- The part carries a water monitor on the hull of a firefighting robot.
- Datum: the monitor's upright axis; x forward, y to the left, in mm.
- Below: two steel rails 50 wide and 12 thick, along x, with their middles at y ±297. They can be tapped.
- Above: the riser's steel flange, 220 across, is welded on. Its eight M16 holes on a 180 circle go right through and must stay open below.
- The riser's valve ends in a pipe 114.3 across, which must pass through from below into the flange.
- A cable bundle needs a 60 hole at x −85, y 200. A spray pipe needs a 28 hole at x 60, y −215.
- Room: x ±150, y ±322.
- Jet reaction: 3.6 kN, acting 208 above the rails and 250 forward, from 15° down to 75° up; the monitor also turns it up to 30° to either side.
- Below it is a cool, dry bay; above, a hot, wet turret.
- 60 a year.

A flat plate across both rails does the whole job, so this is one laser-cut piece of 10 mm heat-resistant stainless 310S, 260 × 620 mm, with 5 mm corners.

With the jet 75° up, 3.5 kN presses down. Each half carries 1.74 kN over the 187 mm from the flange's edge to the rail: 325 N m, or 75 MPa in the full width. Being 250 mm forward, it also twists each half with 340 N m, or 39 MPa; together that is about 100 MPa. Turned 30° aside, the same jet puts 2.31 kN on one half: 100 MPa of bending and 34 MPa of twist, together about 116 MPa. A level jet lies 203 mm above the plate's middle and mainly twists it: 3.6 kN × 203 mm = 730 N m on both halves, or 55 MPa beside the cable hole. At 15° down the jet also lifts, 250 mm forward: 3.48 kN × 203 mm + 0.93 kN × 250 mm = 939 N m, or 70 MPa there. With 14 MPa of bending that is about 123 MPa, the most that the plate sees; 310S yields at about 205 MPa.

The middle hole is 200 mm. It passes the valve's pipe end, clears the flange's threads, whose outer edges reach 196 mm, and leaves a 10 mm ledge under the flange. Three 11 mm holes over each rail, 100 mm apart, take M10 bolts. The 60 and 28 mm holes lie where cables and spray pipe need them.

CAD program (CadQuery, mm):

```python
"""Bearer. The monitor's upright axis stands at x = 950, y = 0; z = 0 is the underside, which lies on the rails."""

import cadquery as cq

RIGHT, LEFT = -1, 1
SIDES = (RIGHT, LEFT)
HULL_Y, HULL_T = 325, 3
HULL_IN = HULL_Y - HULL_T
RAIL_W = 50
RAIL_Y = HULL_IN - RAIL_W / 2
SLEW_X = 950
BEARER_L = 260
BEARER_Y = 310
BEARER_T = 10
FLANGE_D = 220
BEARER_BOLTS = [(SLEW_X + dx, s * RAIL_Y) for s in SIDES for dx in (-100, 0, 100)]
TRUNK_HOLE = (865, 200)
SPRAY_AT = (SLEW_X + 60, -215)

plate = (
    cq.Workplane("XY")
    .center(SLEW_X, 0)
    .rect(BEARER_L, 2 * BEARER_Y)
    .extrude(BEARER_T)
    .edges("|Z")
    .fillet(5)
)

holes = (
    cq.Workplane("XY")
    .pushPoints([(SLEW_X, 0)])
    .circle((FLANGE_D - 20) / 2)
    .pushPoints(BEARER_BOLTS)
    .circle(11 / 2)
    .pushPoints([TRUNK_HOLE])
    .circle(60 / 2)
    .pushPoints([SPRAY_AT])
    .circle(28 / 2)
    .extrude(BEARER_T)
)

result = plate.cut(holes)
```
